We need the plate that joins a knee drive to the wearer's thigh plate and lets the fitter move that plate to suit the leg. Datum: the middle of the adjusting range, x up the thigh, y forward.

On the drive side it meets the end of a stem, 35 x 26 mm, centred at x -68, y 8. The stem has M5 threads at x -68.5 and -55.5, y 2 and 14, and sockets for 4 mm dowels at x -80, y 0 and 16.

On the limb side lies a flat plastic plate with one upright row of holes for M5 screws, at x -55.9, -27.9, 14 and 41.9 in mid position. It must move 40 mm up or down and 30 mm forward or back, with two screws in use at every setting. Nothing may stand proud on this side.

Housing and thigh plate are 10 mm apart here. The thigh pushes with 153 N fore and aft, 99 mm inboard of the bracket. Five a year.

The row's spacings are all multiples of 13.97 mm, so a grid on that pitch meets it at each step. Seven rows give 83.8 mm of travel, and at every height two or three holes line up. Five columns at 16.64 mm give 66.6 mm fore and aft. The holes are tapped M5, so the fitter needs no nuts behind the plate.

The push twists the bracket with 153 x 0.099 = 15 N m. I mill it from 6 mm thick 7075-T6, which also gives the M5 threads their length and leaves 4 mm to the housing. Where the stem ends the plate is about 70 mm wide, and the twist brings some 20 MPa there.

The outline is a 96 x 80 mm field that tapers to a 30 mm wide tip over the stem, 2 mm wider than the stem on each side. Straight flanks carry the load across without a notch.

Four countersunk screws hold the stem and lie flush on the limb side. Two pressed 4 mm dowels take the side load and fix the angle.

The part in FreeCAD (millimetres):

```python
"""Tee bracket. The hole grid sets the thigh plate up and down over 83.82 and fore and aft over 66.56."""

import FreeCAD as App
import Part
from FreeCAD import Vector

CLEAR = {2.5: 2.9, 3: 3.4, 4: 4.5, 5: 5.5, 6: 6.6}
CSINK = {3: 6.8, 4: 9.1, 5: 11.3}  # ISO 10642
PRESS = 0.02
CELL_FACE = 19
CELL_LIP = 2
BLOCK_DOWEL = (4, 10)
STEM_DOWELS = [(-12, -8), (-12, 8)]
GRID_DX, GRID_DY, GRID_ROWS, GRID_COLUMNS, GRID_X = 13.97, 16.64, 7, 5, 138
TEE_L = 96
TEE_W = 80
TEE_T = 6
TEE_R = 6
TEE_TIP = 50
STEM_W = 26
STEM_GAP = 2
STEM_AT = (70, CELL_FACE + CELL_LIP - STEM_W / 2)
STEM_BOLTS = [(dx, dy) for dx in (-0.5, 12.5) for dy in (-6, 6)]

GRID = [((i - (GRID_ROWS - 1) / 2) * GRID_DX, (j - (GRID_COLUMNS - 1) / 2) * GRID_DY) for i in range(GRID_ROWS) for j in range(GRID_COLUMNS)]


def shifted(spots, dx, dy=0):
    return [(x + dx, y + dy) for x, y in spots]


def holes(spots, d, z0, z1):
    return [Part.makeCylinder(d / 2, z1 - z0, Vector(x, y, z0)) for x, y in spots]


def countersunk(spots, d, z0, z1):
    """Clearance holes from z0 to z1, countersunk at z1."""
    size = (CSINK[d] - CLEAR[d]) / 2
    inward = Vector(0, 0, 1 if z0 > z1 else -1)
    sinks = [Part.makeCone(CSINK[d] / 2, CLEAR[d] / 2, size, Vector(x, y, z1), inward) for x, y in spots]
    return holes(spots, CLEAR[d], min(z0, z1), max(z0, z1)) + sinks


def round_hull(spots, r):
    """The outline drawn tight round circles of radius r at the spots, listed anticlockwise."""
    corners = [Vector(x, y, 0) for x, y in spots]
    return Part.Face(Part.makePolygon(corners + corners[:1])).makeOffset2D(r)


TEE_BOLTS, TEE_DOWELS = (shifted(spots, STEM_AT[0] - GRID_X, STEM_AT[1]) for spots in (STEM_BOLTS, STEM_DOWELS))

x, y, tip, half = TEE_L / 2 - TEE_R, TEE_W / 2 - TEE_R, TEE_TIP + TEE_R - GRID_X, STEM_W / 2 + STEM_GAP - TEE_R
outline = [(-x, -y), (x, -y), (x, y), (-x, y), (tip, STEM_AT[1] + half), (tip, STEM_AT[1] - half)]
tee = round_hull(outline, TEE_R).extrude(Vector(0, 0, TEE_T))
tee = tee.cut(holes(GRID, 5, 0, TEE_T))
tee = tee.cut(countersunk(TEE_BOLTS, 5, TEE_T, 0))
tee = tee.cut(holes(TEE_DOWELS, BLOCK_DOWEL[0] - PRESS, 0, TEE_T))

result = tee
Part.show(result)
```
